We need 50,000 pinions a year for the shaft of a coreless motor that runs at 34,000 rpm and stalls at 1.2 mN·m.

Measured from the motor's mounting face, the 0.8 mm shaft ends at 2.8 mm. Between 1.2 and 2.2 mm it carries six fine ridges, 0.9 mm across their tips. A deck covers the motor up to 1.1 mm; the motor goes in from below with its pinion already on, which must pass the deck's 3.52 mm hole. The pinion drives a nylon wheel of 30 teeth, module 0.3, 20° pressure angle, shifted -0.6, whose face lies between 1.3 and 2.1 mm and whose axis is 5.72 mm from the shaft. The ratio is 3.75. It must never slip on the shaft, and the wheel's teeth should wear no faster than they have to. Our finest hob is module 0.3.

A ratio of 3.75 against 30 teeth gives 8 teeth. With so few, the roots need help, so I shift the profile outward by 0.45 of a module. The tips come to 3.2 mm across, which passes the deck's hole with 0.15 mm to spare all round, and 0.56 mm of metal stays between the bore and the tooth roots.

That thin ring has to take a press fit over ridges, which is why it is brass and not plastic. Brass also turns and hobs quickly in these numbers. The blank is turned and drilled from bar, hobbed, then tumbled, which takes off burrs that would cut the nylon.

The bore is 0.8 mm, so the ridges bite into it; a small countersink starts the shaft. The tooth load is only 1.2 / 1.2 = 1 N. The pinion is 1.6 mm long: it fills the shaft from 1.2 mm to its end, clears the deck by 0.1 mm and covers the wheel's whole face.

The part in FreeCAD (millimetres):

```python
"""Motor pinion. z = 0 is its lower end, 1.2 mm above the motor's mounting face."""

from math import acos, cos, degrees, pi, radians, sin, tan
import FreeCAD as App
import Part
from FreeCAD import Vector


class Teeth:
    def __init__(self, count, module, shift, addendum, dedendum):
        self.count = count
        self.module = module
        self.shift = shift
        self.addendum = addendum
        self.dedendum = dedendum


LEAD_IN = 0.15
MOTOR_PINION = Teeth(8, 0.3, 0.45, 0.9, 1.25)
PRESSURE_ANGLE = 20
TOOTH_THINNING = 0.01
MOTOR_SHAFT_D = 0.8
PINION_L = 1.6


def polar(radius, angle):
    return Vector(radius * cos(radians(angle)), radius * sin(radians(angle)), 0)


def tip_radius(teeth):
    return teeth.module * (teeth.count / 2 + teeth.shift + teeth.addendum)


def gear_outline(teeth):
    """Involute teeth with round roots; one tooth points along +x."""
    alpha, pitch = radians(PRESSURE_ANGLE), 360 / teeth.count
    pitch_r = teeth.module * teeth.count / 2
    base_r, tip_r = pitch_r * cos(alpha), tip_radius(teeth)
    root_r = pitch_r + teeth.module * (teeth.shift - teeth.dedendum)
    foot_r = max(base_r, root_r + 0.25 * teeth.module)
    thickness = teeth.module * (pi / 2 + 2 * teeth.shift * tan(alpha)) - TOOTH_THINNING

    def flank(radius, angle, side):
        roll = acos(base_r / radius)
        return polar(radius, angle + side * degrees(thickness / pitch_r / 2 + tan(alpha) - alpha - tan(roll) + roll))

    radii = (foot_r, (foot_r + tip_r) / 2, tip_r)
    arcs = []
    for angle in (n * pitch for n in range(teeth.count)):
        arcs += [
            Part.Arc(*[flank(r, angle, -1) for r in radii]),
            Part.Arc(flank(tip_r, angle, -1), polar(tip_r, angle), flank(tip_r, angle, 1)),
            Part.Arc(*[flank(r, angle, 1) for r in reversed(radii)]),
            Part.Arc(flank(foot_r, angle, 1), polar(root_r, angle + pitch / 2), flank(foot_r, angle + pitch, -1)),
        ]
    return Part.Face(Part.Wire([arc.toShape() for arc in arcs]))


pinion = gear_outline(MOTOR_PINION).extrude(Vector(0, 0, PINION_L))
pinion = pinion.cut(Part.makeCylinder(MOTOR_SHAFT_D / 2, PINION_L))
pinion = pinion.cut(Part.makeCone(MOTOR_SHAFT_D / 2 + LEAD_IN, MOTOR_SHAFT_D / 2, LEAD_IN))

result = pinion
Part.show(result)
```
